The tie rods of a 660 V resistor bank must be insulated from its earthed end plates. Two bushings do this at each hole. Yours goes on the inner face of the plate, which is the datum.

- Plate: 2 mm thick, hole 18 mm. Rod: 10 mm.
- The outer bushing has a recess for yours, 14.4 mm at its mouth and narrowing by 1° a side. The mouth is 0.5 mm from the datum, inside the hole, and the floor 7.4 mm.
- A nut with a 26 mm steel washer clamps your part against the plate with 4 kN.

From rod and washer to plate we want 8 mm of creepage and 5 mm of clearance. Height on the rod is limited to 10 mm. The clamp must not slacken in a warm, vibrating crane room. Plan for 16,000 a year.

A thermoplastic would creep under a lasting 4 kN, so I choose BMC, a glass-filled thermoset, compression moulded with 1° of draft.

A 26 mm disc, 5.5 mm high, bears on the plate. On it stands a 20 mm land, 1.5 mm high, which carries the washer. The land holds the washer's rim off the disc, so the outside path is 1.5 + 3 + 5.5 = 10 mm, and the straight gap is 7 mm. Pressure on the land is about 18 MPa.

A spigot covers the rod through the hole. It is 14 mm at its root and 7 mm long, so it passes the 2 mm plate, reaches 6.5 mm into the outer bushing and stops 0.4 mm short of its floor. Any path from plate to rod through the hole has to run along it and round its end.

The rod hole is 10.5 mm at the datum and widens both ways for release. That leaves a spigot wall of 1.5 to 1.75 mm.

CAD program (CadQuery, mm):

```python
"""Spigot bushing. Its spigot covers the rod from the plate to the floor of the cup."""

import cadquery as cq

PLATE_T = 2
ROD_HOLE = 10.5
BUSH_D, BUSH_H, DRAFT = 26, 7, 1
LAND_D, LAND_H = 20, 1.5                            # lifts the washer's rim off the bushing: 10 mm of creepage to the plate
SPIGOT_D = 14
SPIGOT_IN = 5


def bushing_body():
    """What both bushings have: a disc that bears on the plate at z = 0, and on it the land for the washer."""
    disc = cq.Workplane("XY").circle(BUSH_D / 2).extrude(BUSH_H - LAND_H, taper=DRAFT)
    land = (
        cq.Workplane("XY", origin=(0, 0, BUSH_H - LAND_H))
        .circle(LAND_D / 2)
        .extrude(LAND_H, taper=DRAFT)
    )
    return disc.union(land)


spigot = (
    cq.Workplane("XY")
    .circle(SPIGOT_D / 2)
    .extrude(PLATE_T + SPIGOT_IN, taper=DRAFT)
    .mirror("XY")
)
rod_hole = (
    cq.Workplane("XY")
    .circle(ROD_HOLE / 2)
    .extrude(BUSH_H + PLATE_T, taper=-DRAFT)
)

bushing = bushing_body().union(spigot).cut(rod_hole).cut(rod_hole.mirror("XY"))

result = bushing
```
